This cover closes the left side of a drone's tail and carries a video antenna.

From the craft's centre at ground level (x left, y aft, z up):
- Two plates, z 6.5–10 and 30–33.5, with a common edge through (59, 73), (42.5, 73), (31.5, 62), (25, 62), (25, 146.5), (15.5, 146.5).
- 5 mm standoffs at (42.5, 65.5) and (18.5, 141.5). A radio holder's 8.2 mm eye grips the second one and must rest at z = 13. At the plates' rear edge the holder's body reaches out to x = 15.3.
- A 20 mm square arm runs along y = x.
- SMA jack, 1/4-36 thread, with an 8 mm hexagon below the panel. Its outer face is centred on (34, 75.5, 28), and its axis leans 28° aft and 11.5° outward. The cable leaves toward the nose.

The antenna weighs 11.5 g and reaches 157 mm out from the panel; a 10 g landing pulls it with about 1.1 N. Capacitors and battery leads inside need air. Outdoor use, 0 to 40 °C. Yearly need: 4,000.

The antenna's compound lean decides this part. A moulded pod in PA6-GF30 gives the jack a 2.5 mm roof square to its axis. The 6.6 mm hole is drilled after moulding, which saves a slide at that angle.

The pod is open toward the nose. The jack goes in there and then up through the roof, and its cable leaves the same way. One flat of the hexagon lies 0.2 mm from the pod's back wall, so the jack cannot turn while its nut is tightened.

An eye drops over the front standoff. At the rear one there is only a foot, 3 mm high and open on its inner side. Its top is at z = 13, where the radio holder rests.

The wall is 19.7 mm high between the plates, 0.3 mm less than the gap, so no screw load reaches it. Lips wrap both plate edges. Four pointed vents, each 7 x 14 mm, air the tail.

The part in build123d (millimetres):

```python
"""Left tail cover."""

import math
from functools import cache
from build123d import *

PLATE = 3.5
TUBE = 20
Z_MID = 20  # the arms' centre line
Z_FLOOR, Z_CEILING = Z_MID - TUBE / 2, Z_MID + TUBE / 2
Z_UNDER, Z_TOP = Z_FLOOR - PLATE, Z_CEILING + PLATE
LOBE_END = 148
DRAFT = 1  # of all mouldings
WAIST = (49.5, 16)
SHOULDER_X, SHOULDER_Y = 84, 49.5
ROOT_X, ROOT_Y = 42.5, 73
NOTCH_X, NOTCH_Y = 31.5, 62
BAY_X = 25
NOSE_STEP = [(BAY_X, -89), (22.5, -93), (22.5, -114), (21.5, -119)]
NOSE_X, NOSE_Y = 21.5, -136
TAIL_Y = 146.5
ROOT_POST = (42.5, 65.5)
TAIL_POST = (18.5, 141.5)
POST_D = 5
LIP_GAP, WALL_OUT, WALL_IN, LIP_DROP = 0.3, 1.5, 1, 0.5
WALL_LAND, WALL_FOOT = 0.8, WALL_OUT + 0.25  # the flat on a mitred end; nose and tail covers have draft, and stand so far out at their lower edge
COVER_H = TUBE - LIP_GAP  # the screws clamp standoffs and arms, never a cover
Z_COVER = Z_FLOOR + COVER_H
Z_LIP, Z_RIM = Z_UNDER + LIP_DROP, Z_TOP - LIP_DROP
REBATE_DRAFT, BORE_DRAFT = 3, 0.6
EYE_D, EYE_BORE, EYE_WEB, EYE_MOUTH = 8.8, POST_D + 0.4, 6.5, 3.6
COVER_X = 16
VENT, VENT_EDGE = (7, 14, 4), 0.8  # width, height, height of each point; their chamfer
TAIL_VENTS = [92, 104.5, 117, 129.5]
SOCKET_PLAY = 0.2
POD = [(24, 60), (33, 60), (43.5, 73), (41.5, 81), (24, 93)]
ANTENNA_FOOT = (34, 75.5, 28)
ANTENNA_LEAN = 28
ANTENNA_SPLAY = 11.5
ANTENNA_TURN = 25
POD_ROOF, POD_BACK, POD_HEEL = 2.5, 7.5, 78  # its back overhangs, down to an upright heel
POD_SEAM = 0.6  # its top lies so far under the cover's rim
POD_ROOM = (26.2, 38.1)  # its sides, in x; open toward the nose
SMA_HOLE = 6.6
SMA_AF = 8
FOOT_X, FOOT_H = 15, 3  # the lug round the rear standoff, on which the radio holder stands
BOTTOM = (Align.CENTER, Align.CENTER, Align.MIN)
TOP = (Align.CENTER, Align.CENTER, Align.MAX)


def symmetric(half):
    """The whole outline from its +x half."""
    return [*half, *((-x, y) for x, y in reversed(half))]


def turned(x, y, angle):
    a = math.radians(angle)
    return (x * math.cos(a) - y * math.sin(a), x * math.sin(a) + y * math.cos(a))


def outline(points, radius=0):
    """A polygon with rounded corners, facing +z."""
    area = sum(a[0] * b[1] - a[1] * b[0] for a, b in zip(points, [*points[1:], points[0]]))
    with BuildSketch() as shape:
        Polygon(*(points if area > 0 else points[::-1]), align=None)
        if radius:
            fillet(shape.vertices(), radius)
    return shape.sketch


ANTENNA_SEATS = [Pos(s * ANTENNA_FOOT[0], *ANTENNA_FOOT[1:]) * Rot(-ANTENNA_LEAN, 0, 0) * Rot(0, s * ANTENNA_SPLAY, -s * ANTENNA_TURN) for s in (1, -1)]


@cache
def body_outline(lobes=True):
    """The plan of both centre plates; without its lobes it is the line that the covers follow."""
    across = TUBE / math.sqrt(2)
    lobe = [turned(LOBE_END, s * TUBE / 2, 45) for s in (-1, 1)] if lobes else [(SHOULDER_X, ROOT_Y)]
    shoulder = [(SHOULDER_X, SHOULDER_X - across)] if lobes else []
    root = [(ROOT_Y - across, ROOT_Y)] if lobes else []
    quarter = [WAIST, (SHOULDER_X, SHOULDER_Y), *shoulder, *lobe, *root, (ROOT_X, ROOT_Y), (NOTCH_X, NOTCH_Y), (BAY_X, NOTCH_Y)]
    half = [(NOSE_X, NOSE_Y), *reversed(NOSE_STEP), *((x, -y) for x, y in reversed(quarter)), *quarter, (BAY_X, TAIL_Y)]
    with BuildSketch() as plan:
        add(outline(symmetric(half)))
        fillet([v for v in plan.vertices() if abs(v.X) + abs(v.Y) > 1.4 * LOBE_END], 5)
        corners = [Vector(p) for p in symmetric(half)]
        fillet([v for v in plan.vertices() if any((Vector(v) - c).length < 1e-4 for c in corners)], 2)
    return plan.sketch


@cache
def body_offset(amount):
    with BuildSketch() as plan:
        add(body_outline(False))
        offset(amount=amount)
    return plan.sketch


def slope(height, angle=DRAFT):
    return height * math.tan(math.radians(angle))


def wall_plan(region, outside=WALL_FOOT):
    """The band along the plates' edge, within a region."""
    with BuildSketch() as band:
        add(body_offset(outside))
        add(body_offset(-WALL_IN), mode=Mode.SUBTRACT)
        add(outline(region), mode=Mode.INTERSECT)
    return band.sketch


@cache
def rebates():
    """The room of the bottom and the top plate, which leaves a cover the lips that wrap their edges."""
    rooms = []
    for z, depth, angle in ((Z_LIP, Z_FLOOR - Z_LIP, REBATE_DRAFT), (Z_RIM, Z_COVER - Z_RIM, DRAFT)):
        with BuildPart() as room:
            plan = body_offset(LIP_GAP + slope(abs(depth), angle))
            with BuildSketch(Plane((0, 0, z), x_dir=(1, 0, 0), z_dir=(0, 0, depth))):
                add(plan if depth > 0 else mirror(plan, Plane.XZ, mode=Mode.PRIVATE))
            extrude(amount=abs(depth), taper=angle)
        rooms.append(room.part)
    return rooms


def eye(post, toward, reach, d=EYE_D, web=EYE_WEB):
    """A lug round a standoff, with a web that runs to the wall."""
    with BuildSketch() as lug:
        with Locations(Pos(post) * Rot(0, 0, toward)):
            Circle(d / 2)
            Rectangle(reach, web, align=(Align.MIN, Align.CENTER))
    return lug.sketch


def eye_bore():
    """Narrowest at the bottom plate."""
    with BuildPart() as bore, Locations((0, 0, Z_FLOOR)):
        Cone(EYE_BORE / 2, EYE_BORE / 2 + slope(TUBE, BORE_DRAFT), TUBE, align=BOTTOM)
    return bore.part


def vent_shape(grow=0.0):
    x, z = VENT[0] / 2 + grow, VENT[1] / 2 + 1.5 * grow
    point = VENT[2] * x / (VENT[0] / 2)
    return outline([(0, -z), (x, point - z), (x, z - point), (0, z), (-x, z - point), (-x, point - z)])


def vent(face):
    """A pointed window with a chamfered mouth, for the side wall whose outer face lies at x = face."""
    with BuildPart() as window:
        loft([Plane.YZ.offset(face - depth) * vent_shape(grow) for depth, grow in ((WALL_OUT + WALL_IN + 1, 0), (VENT_EDGE, 0), (-VENT_EDGE, 2 * VENT_EDGE))], ruled=True)
    return window.part


ARM_SIDE = (TUBE / 2 + LIP_GAP) * math.sqrt(2)  # where the line of an arm's side, with play, crosses the craft's axes
ROOT_END = ROOT_Y + WALL_FOOT - ARM_SIDE - WALL_LAND  # where the nose and tail covers end, beside an arm


def pod_plane(back):
    """Parallel to the left pod's back, so far behind the antenna's axis."""
    return Plane(ANTENNA_SEATS[0] * Pos(0, back, 0) * Rot(-90, 0, 0))


@cache
def pod_room():
    """The jack goes in from the nose's side; one flat of its hexagon lies against the pod's back, which keeps it from turning."""
    (left, right), start = POD_ROOM, NOTCH_Y - 4
    with BuildPart() as room:
        with BuildSketch(Plane((0, start, 0), x_dir=(-1, 0, 0), z_dir=(0, 1, 0))), Locations((-(left + right) / 2, Z_MID)):
            Rectangle(right - left, Z_RIM - Z_LIP - 2 * POD_ROOF)
        extrude(amount=POD[-1][1] - start, taper=DRAFT)
        with BuildPart(mode=Mode.INTERSECT):
            extrude(outline(symmetric([(ROOT_X, start), (ROOT_X, TAIL_Y)])), Z_TOP)
            split(bisect_by=Plane(ANTENNA_SEATS[0]).offset(-POD_ROOF), keep=Keep.BOTTOM)
            extrude(body_offset(LIP_GAP), Z_TOP)
        add(pod_overhang(SMA_AF / 2 + SOCKET_PLAY, POD_HEEL - POD_ROOF), mode=Mode.SUBTRACT)
    return room.part


def pod_overhang(back, heel):
    """All that lies behind both the pod's back and its heel."""
    with BuildPart() as behind:
        extrude(outline([(COVER_X, heel + slope(ROOT_X - COVER_X, 2 * DRAFT)), (ROOT_X + 3, heel), (ROOT_X + 3, TAIL_Y), (COVER_X, TAIL_Y)]), Z_TOP)
        split(bisect_by=pod_plane(back), keep=Keep.TOP)
    return behind.part


def tail_vents():
    with BuildPart() as vents, Locations([(0, y, Z_MID) for y in TAIL_VENTS]):
        add(vent(BAY_X + WALL_OUT))
    return vents.part


@cache
def tail_cover():
    """The left one, before the jack's hole is drilled."""
    far = 160
    with BuildPart() as cover:
        with BuildSketch(Plane.XY.offset(Z_LIP)):
            add(wall_plan([(COVER_X, COVER_X + ARM_SIDE), (ROOT_END, ROOT_END + ARM_SIDE), (ROOT_END, far), (COVER_X, far)]))
            add(eye(ROOT_POST, 135, 5, web=EYE_D))
        extrude(amount=Z_RIM - Z_LIP, taper=DRAFT)
        with BuildPart():  # pod for the antenna's jack
            extrude(Plane.XY.offset(Z_LIP) * outline(POD), Z_RIM - POD_SEAM - Z_LIP, taper=DRAFT)
            extrude(body_offset(WALL_IN), Z_TOP, mode=Mode.SUBTRACT)
            split(bisect_by=Plane(ANTENNA_SEATS[0]), keep=Keep.BOTTOM)
            add(pod_overhang(POD_BACK, POD_HEEL), mode=Mode.SUBTRACT)
        with BuildSketch(Plane.XY.offset(Z_FLOOR)):  # the foot, open on its inner side
            add(outline([(FOOT_X, TAIL_POST[1] - EYE_D / 2), (BAY_X, TAIL_POST[1] - EYE_D / 2), (BAY_X, TAIL_Y), (FOOT_X, TAIL_Y)]))
        extrude(amount=FOOT_H)
        add(rebates(), mode=Mode.SUBTRACT)
        with Locations(ROOT_POST, TAIL_POST):
            add(eye_bore(), mode=Mode.SUBTRACT)
        with Locations((*TAIL_POST, Z_MID)):
            Box(EYE_D, EYE_MOUTH, TUBE, align=(Align.MAX, Align.CENTER, Align.CENTER), mode=Mode.SUBTRACT)
        add(tail_vents(), mode=Mode.SUBTRACT)
        add(pod_room(), mode=Mode.SUBTRACT)
    return cover.part


with BuildPart() as cover:
    add(tail_cover())
    with Locations(ANTENNA_SEATS[0]):
        Cylinder(SMA_HOLE / 2, POD_ROOF, align=TOP, mode=Mode.SUBTRACT)

result = cover.part
```
